Design the worm that turns an 80-tooth bronze wheel by one tooth a turn. Distances run along the shaft from the point of mesh, positive towards the motor.
- Wheel: normal module 2.5, 20° pressure angle, straight teeth leaning 4.95° for a right-hand worm. Pitch diameter 200.75 mm, outside 205.75 mm, centres 114.87 mm apart.
- A scale ring of 203 mm diameter turns with the wheel, 10 to 12 mm above the worm's axis.
- Shaft: 10 mm, ending at -27 mm, with 2.5 mm cross holes at -24 and 12 mm for spring pins 16 mm long.
- Bearing: starts at 27 mm, inner ring 13.8 mm outside, free to float. The worm must keep it from creeping off. Its housing starts at 26 mm.
- Stall: 3.4 N m and 1.2 kN of thrust.
- Greased, in the open; 150 °C bake; 60 a year.

The wheel is bronze, so the worm is the hard partner: 420 stainless, turned and threaded, then hardened, ground and polished. It resists rust in the open.

One start at 4.95° gives a pitch diameter of 2.5/sin 4.95° = 29 mm. Full-height threads would make it 34 mm across. At 10 mm above the axis that is 13.7 mm wide to each side, and the scale's edge is only 13.4 mm away. So the outside is 32 mm, which leaves 0.9 mm.

Contact runs about 6.3 mm to each side of the mesh point. The thread, from -21 to 9 mm with 2.5 mm chamfers, covers it.

A 20 mm hub runs from -27 to 25 mm and takes both pins. A nose 13.5 mm across then reaches 26.8 mm. It stops 0.2 mm short of the bearing and can touch only its inner ring.

CAD program (CadQuery, mm):

```python
"""Worm. z = 0 is where it meets the wheel."""

from math import asin, cos, degrees, pi, radians, sin, tan
import cadquery as cq

END_PLAY = 0.2
MODULE = 2.5
TEETH = 80
PRESSURE = 20
WORM_PD = 29
LEAD_ANGLE = degrees(asin(MODULE / WORM_PD))
WHEEL_PD = MODULE * TEETH / cos(radians(LEAD_ANGLE))
LEAD = pi * WHEEL_PD / TEETH
WORM_D, WORM_ROOT, WORM_HUB, WORM_TIP = 32, WORM_PD - 2.5 * MODULE, 20, 1.67
WORM_X0, THREAD_X0, THREAD_X1, WORM_X1 = -27, -21, 9, 25
PIN_XS = (-24, 12)
PIN_D = 2.5
PIN_ANGLE = 110
SHAFT_D = 10
BEARING_XS = (27, 33)
KEEPER_D = 13.5
KEEPER_X = BEARING_XS[0] - END_PLAY


def rod(diameter, z0, z1):
    return cq.Workplane("XY", origin=(0, 0, z0)).circle(diameter / 2).extrude(z1 - z0)


rise = 2.5 * MODULE
wide = WORM_TIP / 2 + rise * tan(radians(PRESSURE))
groove = (
    cq.Workplane("XZ", origin=(WORM_ROOT / 2, 0, 0))
    .polyline([(0, -WORM_TIP / 2), (rise, -wide), (rise, wide), (0, WORM_TIP / 2)])
    .close()
    .sweep(cq.Wire.makeHelix(LEAD, LEAD, WORM_ROOT / 2), isFrenet=True)
)

worm = rod(WORM_D, THREAD_X0, THREAD_X1).edges("%CIRCLE").chamfer(MODULE)
for k in range(-3, 3):
    worm = worm.cut(groove.translate((0, 0, (k - 0.5) * LEAD)))
worm = worm.union(rod(WORM_HUB, WORM_X0, WORM_X1)).union(rod(KEEPER_D, WORM_X1, KEEPER_X))

# roots of the hub, at both ends of the thread
worm = (
    worm.edges("%CIRCLE")
    .filter(lambda e: abs(e.radius() - WORM_HUB / 2) < 0.01)
    .filter(lambda e: THREAD_X0 - 1 < e.Center().z < THREAD_X1 + 1)
    .fillet(0.8)
)
# root of the keeper
worm = (
    worm.edges("%CIRCLE")
    .filter(lambda e: abs(e.radius() - KEEPER_D / 2) < 0.01)
    .filter(lambda e: abs(e.Center().z - WORM_X1) < 0.01)
    .fillet(0.8)
)

worm = worm.cut(rod(SHAFT_D, WORM_X0 - 1, KEEPER_X + 1))
pin_dir = (cos(radians(PIN_ANGLE)), sin(radians(PIN_ANGLE)), 0)
for x in PIN_XS:
    plane = cq.Plane(origin=(0, 0, x), xDir=(0, 0, 1), normal=pin_dir)
    worm = worm.cut(cq.Workplane(plane).circle(PIN_D / 2).extrude(WORM_D, both=True))

result = worm
```
